Filtered air leaves a handheld cleanroom tool through the back of its end cap. This small part covers the outlet, lets the air out gently and keeps fingers and cloths away from the duct.

Its seat is a round, flat-floored recess, 10.2 mm across and about 1.9 mm deep in the middle. The cap is curved round the recess, with a radius of about 17 mm. In the recess's floor is a round chamber, 8 mm across and 1 mm deep, into which a 1.5 mm port opens at the edge. The flow is 0.6 l/min, fed by a duct of 1.8 mm bore, and the outlet must not throttle it.

A palm rests here, and the cap is wiped with dilute isopropanol. The part stays in for the tool's life and must not hold static. We build 2,000 tools a year, with one outlet each.

The duct's bore has an area of 2.5 mm², and the outlet should offer clearly more. Six holes of 1.2 mm give 6.8 mm², so the air leaves at about 1.5 m/s. Several small holes also keep cloth and fingertips out better than one large one.

They lie on a circle of 2.4 mm radius, with 1.2 mm of plastic between neighbours. Their outer edges reach 3 mm from the centre, so all of them open over the 8 mm chamber, which spreads the air from its side port.

The plug is a disc 10 mm across and 1.8 mm thick. It has 0.1 mm a side in the recess and nearly fills its depth in the middle. A land 1 mm wide outside the chamber, interrupted only by the port, takes the adhesive. Because the cap curves away, the disc's sides stand slightly proud, and a 0.6 mm round softens them for the palm.

The holes all open within a 6 mm circle in a nearly flush face, so if that face were plain, a resting palm could close all six and throttle the pump. The outer face therefore has three parallel grooves, 1.4 mm wide and 1 mm deep, each through a row of two holes. Together they give 4.2 mm², still more than the duct, and leave 0.8 mm of plug under them and 0.7 mm between them.

The plug is glued in with its grooves along the tool. The cap's designer is asked for three matching grooves, 1.4 mm wide, 1 mm deep and 2.08 mm apart between centres, from the recess to the cap's closed lower end, where they open past the palm. Without them the recess's wall would stop the air, and a palm could still throttle the pump.

It is moulded in dissipative polycarbonate, with pins in the core for the holes and ribs in the cavity for the grooves, so nothing is drilled or cut afterwards. The ribs are 0.1 mm a side wider than the pins, which so close fully on them.

The model, in FreeCAD:

```python
"""Vent plug."""

from math import cos, radians, sin, tan

import FreeCAD as App
import Part
from FreeCAD import Vector

LONG_DRAFT = 0.6  # degrees, on the disc's side
VENT_D, VENT_T, VENT_HOLE_D, VENT_CIRCLE_R, VENT_HOLES = 10, 1.8, 1.2, 2.4, 6
VENT_GROOVE_W, VENT_GROOVE_DEPTH = 1.4, 1  # the cap's grooves match


def pin(d, start, end, draft=LONG_DRAFT):
    """A round pin on Z, d across at start, that narrows toward end."""
    length = abs(end - start)
    return Part.makeCone(
        d / 2, d / 2 - length * tan(radians(draft)), length, Vector(0, 0, start), Vector(0, 0, end - start)
    )


plug = pin(VENT_D, 0, VENT_T)
top_edges = [e for e in plug.Edges if abs(e.CenterOfMass.z - VENT_T) < 1e-4]
plug = plug.makeFillet(0.6, top_edges)

holes = []
for i in range(VENT_HOLES):
    angle = radians(i * 360 / VENT_HOLES)
    base = Vector(VENT_CIRCLE_R * cos(angle), VENT_CIRCLE_R * sin(angle), -1)
    holes.append(Part.makeCylinder(VENT_HOLE_D / 2, VENT_T + 2, base))
plug = plug.cut(holes)

grooves = []  # each through a row of two holes, to let the air out under a palm; glued in along the tool
for row in (-60, 0, 60):
    y = VENT_CIRCLE_R * sin(radians(row))
    corner = Vector(-VENT_D, y - VENT_GROOVE_W / 2, VENT_T - VENT_GROOVE_DEPTH)
    grooves.append(Part.makeBox(2 * VENT_D, VENT_GROOVE_W, VENT_GROOVE_DEPTH + 1, corner))
plug = plug.cut(grooves)

result = plug
Part.show(result)
```
